Design the pivot pin of an over-centre latch handle, 1,600 a year.

The handle is 30 mm high and turns on the pin through two plain bushes of 10.03 mm bore and 10 mm length, one flush with each end. Between them the handle has a slot 9.4 mm wide, centred on the pin's length. In that slot a stack of 9 mm disc springs presses squarely on one side of the pin, with its seat 3.5 mm from the pin's axis. An M4 screw runs through the springs, across the pin and into a tie whose end lies 4 mm from the axis on the other side. The pin must slide freely along this screw by about 2 mm.

The springs push with up to 1.3 kN. The handle turns by hand some 120° at every folding. Everything gets wet with spray and wash water.

The pin is a journal in two bushes and a spring seat between them. I turn it from 420 stainless, then harden and grind it to 9.94 mm, so it runs easily in the bushes and resists both wear and spray. It is 30 mm long, flush with the handle, with small chamfers for entry.

Two flats, 7 mm apart, are milled over the middle 9.4 mm. One seats the springs squarely; the other faces the tie's end and leaves 0.5 mm there. As they are no longer than the slot, the bushes keep full round journals.

The cross hole is 4.1 mm, a sliding fit on the M4 screw. It weakens the middle, where each bush's 650 N at 10 mm gives at most 6.5 N m. The net section modulus is 34 mm³, so that is 190 MPa, well within hardened steel.

CAD program (build123d, mm):

```python
"""Cam pin."""

from build123d import *

SIDES = (-1, 1)
CAM_H = 30
CAM_PIN_D = 10
CAM_PIN_FLAT = 3.5
HANDLE_SLOT = 9.4


def rod(d, start, end, d_end=None):
    """A cylinder or cone between two points."""
    span = Vector(end) - Vector(start)
    plane = Plane(start, z_dir=span)
    return Solid.make_cone(d / 2, d_end / 2, span.length, plane) if d_end else Solid.make_cylinder(d / 2, span.length, plane)


def brick(x, y, z):
    """A block between two values each of x, y and z."""
    return Solid.make_box(abs(x[1] - x[0]), abs(y[1] - y[0]), abs(z[1] - z[0]), Plane((min(x), min(y), min(z))))


def outline(points):
    """A face through points (x, y); a third value rounds that corner."""
    with BuildSketch() as sketch:
        turn = sum(a[0] * b[1] - b[0] * a[1] for a, b in zip(points, [*points[1:], points[0]]))
        Polygon(*[p[:2] for p in (points if turn > 0 else points[::-1])], align=None)
        for x, y, r in (p for p in points if len(p) > 2):
            fillet(sketch.vertices().sort_by_distance((x, y, 0))[0], r)
    return sketch.sketch


def turned(profile):
    """A body of revolution about z through points (radius, z)."""
    with BuildPart() as part:
        revolve(Plane.XZ * outline(profile), Axis.Z)
    return part.part


BARREL_PLAY = 0.06


def barrel_profile(d, length, to_grind=0.0):
    r, z = (d - BARREL_PLAY) / 2, length / 2
    return [(0, -z), (r - 0.5, -z), (r + to_grind, 0.5 + to_grind - z), (r + to_grind, z - 0.5 - to_grind), (r - 0.5, z), (0, z)]


CAM_PIN_HOLE = 4.1

with BuildPart() as pin:
    add(turned(barrel_profile(CAM_PIN_D, CAM_H)))
    add([brick((s * CAM_PIN_FLAT, s * CAM_PIN_D), (-CAM_PIN_D, CAM_PIN_D), (-HANDLE_SLOT / 2, HANDLE_SLOT / 2)) for s in SIDES], mode=Mode.SUBTRACT)
    add(rod(CAM_PIN_HOLE, (-CAM_PIN_D, 0, 0), (CAM_PIN_D, 0, 0)), mode=Mode.SUBTRACT)

result = pin.part
```
